An infrared range sensor sits behind the right front corner of a robot's shell and needs a covered opening there.

- Datum: robot's middle, x right; heights from the shell's lower edge.
- The notch in the shell is open below, from x 95 to 192 at the edge and 108 to 182 at 19 mm height, with 3 mm corner radii.
- The shell is 3.3 mm thick, curves round the corner and leans inward. The cover must continue its outer surface.
- The beam, 2 degrees wide, crosses the wall at x 140, 9 mm up, pointing 30 degrees down. It must pass with little loss.
- A floor panel inside, level with the shell's lower edge and 2.5 mm thick, begins 6 mm behind the outer surface at its underside. Its edge is upright, so the leaning shell comes within about 5.2 mm of its top.
- Visitors touch it, and it must not be possible to push it in or pull it out by hand.
- 3,000 a year.

The cover has to follow a surface that both curves and leans, so a flat cut pane would stand proud somewhere. I mould it in polycarbonate, in a grey grade that passes infrared and stands knocks.

The pane is 2 mm thick where the beam crosses and flush with the shell, with a 0.3 mm gap round the notch. A rim of about 2 mm runs back from its edge through the shell's wall and keeps wall thickness even.

Behind the shell a flange 1.3 mm thick laps 4 mm past the notch. It is bonded to the shell's inside with a 0.1 mm layer. A pull from outside then meets the flange, and a push is spread over the bond. Wall, bond and flange come to 4.7 mm, which clears the panel by 0.5 mm at its top edge, where the shell leans nearest.

The flange's top is cut flat to give the mould a place for its gate, and a flat land ends its outer tip.

The model, in FreeCAD:

```python
"""Right window. An infrared-passing pane, flush with the column, with a flange that lies behind the shell.

z is measured from the ground, and the shell's lower edge is at z 345; y runs to the robot's back.
"""

import math
import FreeCAD as App
import Part
from FreeCAD import Vector

DRAFT = 3
FLANK = 24
COLUMN_WALL = 3.3  # the shell, whose front and rear halves form the robot's column
SEAM_GAP = 0.4
BOND = 0.1
OVERRUN = 70
BASE_HALF_L = 240
COLUMN_Z0, COLUMN_Z1, SEAM_Y = 345, 864, 70
COLUMN_FOOT, COLUMN_TOP = (230, 306), (168, 123)  # half width, depth before the seam
COLUMN_FULL = (1.5, 0.58)
NOTCH_FOOT, NOTCH_TOP, NOTCH_H, NOTCH_R, NOTCH_Y, LEAST_DRAFT = (95, 192), (108, 182), 19, 3, -140, 0.6
WINDOW_T, WINDOW_GAP, WINDOW_LAP, WINDOW_FLANGE = 2, 0.3, 4, 1.3
WINDOW_TIP = Vector(195, -153, COLUMN_Z0), Vector(0.2, 0.7, 0.65)  # a point and the normal
HALF_SPACE = 500


def tan(degrees):
    return math.tan(math.radians(degrees))


def fuller(full, inset):
    """An inner outline has tighter corners, which keeps the wall even."""
    return full[0], full[1] + 0.004 * inset


def section(z, half_w, depth, inset, start):
    """The front half of a plan, from flank to flank, beginning start beyond the seam."""
    full = fuller(COLUMN_FULL, inset)
    x, reach = half_w - FLANK * tan(DRAFT), depth - FLANK
    poles = [(x, FLANK), (x - full[0] * reach * tan(DRAFT), FLANK + full[0] * reach), (full[1] * x, FLANK + (1.6 - full[0] / 2) * reach)]
    right = [Vector(px, SEAM_Y - py, z) for px, py in [(half_w - start * tan(DRAFT), start), *poles]]
    left = [Vector(-p.x, p.y, p.z) for p in right[::-1]]
    front = Part.BezierCurve()
    front.setPoles(right[1:] + left[:-1])
    return Part.Wire([
        Part.LineSegment(right[0], right[1]).toShape(),
        front.toShape(),
        Part.LineSegment(left[-2], left[-1]).toShape(),
        Part.LineSegment(left[-1], right[0]).toShape(),
    ])


def column_row(z, inset=0):
    """Half width and depth of the column, inset square to its wall."""
    slopes = [(top - foot) / (COLUMN_Z1 - COLUMN_Z0) for foot, top in zip(COLUMN_FOOT, COLUMN_TOP)]
    return [foot + slope * (z - COLUMN_Z0) - inset * math.hypot(1, slope) for foot, slope in zip(COLUMN_FOOT, slopes)]


def column_body(inset=0):
    """The front half of the column, which runs on above and below."""
    sections = [section(z, *column_row(z, inset), inset, SEAM_GAP / 2) for z in (COLUMN_Z0 - OVERRUN, COLUMN_Z1 + OVERRUN)]
    return Part.makeLoft(sections, True, True)


def rounded(points, radius):
    """A closed outline with an arc at each corner."""
    arcs = []
    for before, corner, after in zip(points[-1:] + points[:-1], points, points[1:] + points[:1]):
        u = (before - corner).normalize()
        v = (after - corner).normalize()
        half = u.getAngle(v) / 2
        reach = radius / math.tan(half)
        middle = corner + (u + v).normalize() * (radius / math.sin(half) - radius)
        arcs.append((corner + u * reach, middle, corner + v * reach))
    edges = []
    for arc, following in zip(arcs, arcs[1:] + arcs[:1]):
        edges.append(Part.Arc(*arc).toShape())
        edges.append(Part.LineSegment(arc[2], following[0]).toShape())
    return Part.Wire(edges)


def notch_body(grow):
    """The notch for a grey window; it runs out below the shell."""
    (x0, x1), (top0, top1) = NOTCH_FOOT, NOTCH_TOP
    points = [(2 * x0 - top0, -NOTCH_H), (2 * x1 - top1, -NOTCH_H), (top1, NOTCH_H), (top0, NOTCH_H)]
    notch = rounded([Vector(x, NOTCH_Y, COLUMN_Z0 + z) for x, z in points], NOTCH_R)
    notch = notch.makeOffset2D(grow).Wires[0]
    length = BASE_HALF_L + NOTCH_Y + 20
    end = notch.makeOffset2D(-length * tan(LEAST_DRAFT), 2).Wires[0]
    return Part.makeLoft([notch, end.translated(Vector(0, -length, 0))], True)


def window_layer(grow, outer, inner):
    return notch_body(grow).common(column_body(outer)).cut(column_body(inner))


def trim(shape, point, normal):
    """Take away what lies beyond a plane, on the side of its normal."""
    beyond = Part.makeBox(2 * HALF_SPACE, 2 * HALF_SPACE, HALF_SPACE, Vector(-HALF_SPACE, -HALF_SPACE, 0))
    beyond.Placement = App.Placement(point, App.Rotation(Vector(0, 0, 1), normal))
    return shape.cut(beyond)


WINDOW_BACK = COLUMN_WALL + BOND + WINDOW_FLANGE


def window_sill(shape, z):
    return trim(shape, Vector(0, NOTCH_Y, z), Vector(0, -tan(LEAST_DRAFT), -1))


def window_pocket():
    pocket = window_layer(-WINDOW_GAP - WINDOW_T, WINDOW_T, WINDOW_BACK + 1)
    return window_sill(pocket, COLUMN_Z0 + 1.2)


window = window_layer(-WINDOW_GAP, 0, WINDOW_BACK - 0.5)
window = window.fuse(window_layer(WINDOW_LAP, COLUMN_WALL + BOND, WINDOW_BACK))
window = window.cut(window_pocket())
window = window_sill(window, COLUMN_Z0 - 0.5)
window = trim(window, *WINDOW_TIP)  # a land on the flange's outer end
window = trim(window, Vector(0, 0, COLUMN_Z0 + NOTCH_H + WINDOW_LAP - 0.6), Vector(0, 0, 1))  # a flat for the gate

result = window.removeSplitter()
Part.show(result)
```
